On each side of a pool robot, a single gear between the front and rear wheels drives both. It sits on a stainless shaft, 8 mm across, with a flat 1 mm deep over the last 13.5 mm and an M4 thread in its end. Taking the shaft's end as zero and outward as positive, the wheels' gear rings lie from -4 to +4 mm. They have 70 teeth of module 2, 20°, with axles 95 mm in front of and behind the shaft. The tyres begin at +4 mm and come within 11 mm of the shaft's axis. The motor gives 0.5 N m, or 1.5 N m at its limit, and a jam can put all of that on one wheel. Sand and pool water reach the teeth, and nobody greases them. 60,000 a year.

The distance of 95 mm fixes the gear: 2 x 95 / 2 - 70 = 25 teeth. Acetal runs wet without grease, and a mould gives teeth, hub and flatted bore in one shot.

The teeth are 8 mm wide, from -5 to +3 mm, so the outer face stays 1 mm clear of the tyres. That leaves 7 mm in mesh. In a jam a tooth takes 1.5 / 0.025 = 60 N, or 60 / (7 x 2 x 0.34) = 13 MPa.

The flat is the harder point. At 1.5 N m its loaded half takes about 850 N. Within the gear alone the bore is 5 mm long, which would mean 850 / (2.65 x 5) = 64 MPa, about where acetal yields. A 14 mm hub reaches 8 mm further in, and over 13 mm the average pressure falls to 25 MPa.

An M4 screw in the shaft's end holds the gear through a 3 mm floor. Recesses on both faces leave a 3 mm web, which keeps the plastic even and the teeth true.

The part in CadQuery (millimetres):

```python
"""Middle gear. Z outward from the inner side of the teeth."""

import math
import cadquery as cq

DRAFT = 0.6
MODULE = 2
PINION_TEETH = 25
GEAR_W = 8
PINION_X = 166
SHAFT_D = 8
SHAFT_XS = (106, 171)


def polar(r, angle):
    return r * math.cos(math.radians(angle)), r * math.sin(math.radians(angle))


def turned(points):
    """Revolves (radius, height) points about an upright axis."""
    return cq.Workplane("XZ").polyline(points).close().revolve(360, (0, 0, 0), (0, 1, 0))


def gear(module, teeth, width, backlash=0.2):
    """Involute spur teeth, 20 degrees; one tooth points along X."""
    pitch = module * teeth / 2
    base, root, tip = pitch * math.cos(math.radians(20)), pitch - 1.25 * module, pitch + module
    involute = lambda r: math.tan(a := math.acos(min(base / r, 1))) - a
    half = lambda r: math.degrees((math.pi * module / 2 - backlash) / (2 * pitch) + involute(pitch) - involute(r))
    foot, step = max(base, root), 360 / teeth
    middle = (foot + tip) / 2
    profile = cq.Workplane("XY").moveTo(*polar(root, -half(foot)))
    for k in range(teeth):
        angle = k * step
        if k:
            profile = profile.lineTo(*polar(root, angle - half(foot)))
        if foot > root:
            profile = profile.lineTo(*polar(foot, angle - half(foot)))
        profile = (
            profile
            .threePointArc(polar(middle, angle - half(middle)), polar(tip, angle - half(tip)))
            .lineTo(*polar(tip, angle + half(tip)))
            .threePointArc(polar(middle, angle + half(middle)), polar(foot, angle + half(foot)))
        )
        if foot > root:
            profile = profile.lineTo(*polar(root, angle + half(foot)))
    return profile.close().extrude(width)


def flatted(plane, d, flat):
    """A round with one flat toward +Y."""
    y = flat - d / 2
    x = math.sqrt((d / 2) ** 2 - y**2)
    return plane.moveTo(-x, y).threePointArc((0, -d / 2), (x, y)).close()


end = SHAFT_XS[1] - PINION_X

pinion = (
    gear(MODULE, PINION_TEETH, GEAR_W)
    .cut(turned([(7.5, GEAR_W), (19.8, GEAR_W), (19.5, GEAR_W - 2), (7.8, GEAR_W - 2)]))
    .cut(turned([(7, 0), (19.8, 0), (19.5, 3), (7.1, 3)]))
)

# "YX" faces down, so the boss narrows toward its lower end
pinion = pinion.union(cq.Workplane("YX").circle(14 / 2).extrude(8, taper=DRAFT))

shaft_hole = flatted(cq.Workplane("XY", origin=(0, 0, -8)), SHAFT_D + 0.28, SHAFT_D - 0.72).extrude(end + 8, taper=0.52)
screw_hole = cq.Workplane("XY", origin=(0, 0, end)).circle(4.3 / 2).extrude(GEAR_W - end)
pinion = pinion.cut(shaft_hole).cut(screw_hole)

result = pinion
```
